- Clamps a hollow rod to an aluminium plate and passes air at 0.7 MPa into it.
- Datum: the plate face under the head, z 0; the head points to +z.
- Plate: recess 18.5 mm wide and 7.5 mm deep for the head, then a 13 mm hole through a 3 mm web.
- Rod end at z −3: smooth 12.4 mm gland to z −7.5, then M12 × 1 to z −21, then a 6 mm bore.
- O-ring 10 × 1.2 seals in the gland.
- The outer end takes an R1/8 fitting or plug, which needs 7.4 mm of full thread.
- Tightened to 10 N·m with a 6 mm hexagon key, before the fitting goes in.
- 4,000 a year, for indoor machines.

The recess leaves no room for a hexagon round the port, so the key goes in through the port to a 6 mm socket that runs down the rest of the screw. The socket is also the air's way. Threads, port and groove all suit turning from free-cutting 11SMnPb30, with the socket broached and the whole nickel plated.

The head is 18 x 7 mm and ends 0.5 mm below the plate's face. The port's thread is 9.7 mm deep, so it runs 2.7 mm into the shank. That is the weakest place: 12 mm outside and 9.73 mm inside leave 39 mm². At 10 N·m the pull is about 4.2 kN, or 107 MPa.

The O-ring's groove is 10.5 mm in diameter and lies at z −5 to −6.5, within the gland. The depth of 0.95 mm squeezes the 1.2 mm cord by about a fifth. An 18 mm shank gives roughly 10 mm of engaged thread.

The model, in CadQuery:

```python
"""Rod screw. The head bears on the plate at z = 0. The key reaches the socket through the port."""

import math
import cadquery as cq

ROD_THREAD_D = 12
PORT_D, PORT_PITCH, PORT_CORE = 9.728, 0.907, 8.65  # ISO 7-1 Rp1/8, drawn plain at its major diameter
PORT_USEFUL = 7.4  # ISO 7-1 length of full thread, so that a taper tightens before it bottoms
TAP_LEAD, TAP_ROOM = 2.5, 1.5  # in pitches: a tap's lead, and the drilled hole under its tip
EDGE = 0.3
DRILL_POINT = 140
ROD_HEAD_D = 18
ROD_HEAD_T, ROD_SCREW_L, ROD_SCREW_NECK_L = 7, 18, 5
SCREW_GROOVE_D, SCREW_GROOVE_W = 10.5, 1.5
KEY, KEY_PILOT = 6, 6.1  # for an ISO 2936 key, and the hole drilled ahead of the broach
PORT_TAPPED = round(PORT_USEFUL + TAP_LEAD * PORT_PITCH, 1)
PORT_DRILLED = round(PORT_TAPPED + TAP_ROOM * PORT_PITCH, 1)


def point_length(d):
    """Length of a drill's point."""
    return d / 2 / math.tan(math.radians(DRILL_POINT / 2))


def tapped_hole(d, core_d, tapped, drilled, top):
    """A tapped hole down from z = top, and the core hole beyond it."""
    r, core = d / 2, core_d / 2
    return (
        cq.Workplane("XZ", origin=(0, 0, top))
        .polyline([
            (0, 0), (r + EDGE, 0), (r, -EDGE), (r, -tapped), (core, -tapped),
            (core, -drilled), (0, -drilled - point_length(core_d))])
        .close()
        .revolve(360, (0, 0), (0, 1))
    )


def hexagon(across_flats):
    return cq.Workplane("XY").polygon(6, across_flats / math.cos(math.radians(30)))


r, groove, thread_at = ROD_THREAD_D / 2, SCREW_GROOVE_D / 2, -ROD_SCREW_NECK_L - SCREW_GROOVE_W
shank = (
    cq.Workplane("XZ")
    .polyline([
        (0, 0), (r, 0), (r, -ROD_SCREW_NECK_L), (groove, -ROD_SCREW_NECK_L), (groove, thread_at), (r, thread_at),
        (r, r - groove - ROD_SCREW_L), (groove, -ROD_SCREW_L), (0, -ROD_SCREW_L)])
    .close()
    .revolve(360, (0, 0), (0, 1))
)

screw = (
    cq.Workplane("XY")
    .circle(ROD_HEAD_D / 2)
    .extrude(ROD_HEAD_T)
    .edges("%CIRCLE")
    .chamfer(EDGE)
    .union(shank)
    .faces("<Z")
    .workplane(origin=(0, 0, 0))
    .hole(KEY_PILOT)
    .cut(tapped_hole(PORT_D, PORT_CORE, PORT_TAPPED, PORT_DRILLED, ROD_HEAD_T))
    .cut(hexagon(KEY).extrude(-ROD_SCREW_L))
)

result = screw
```
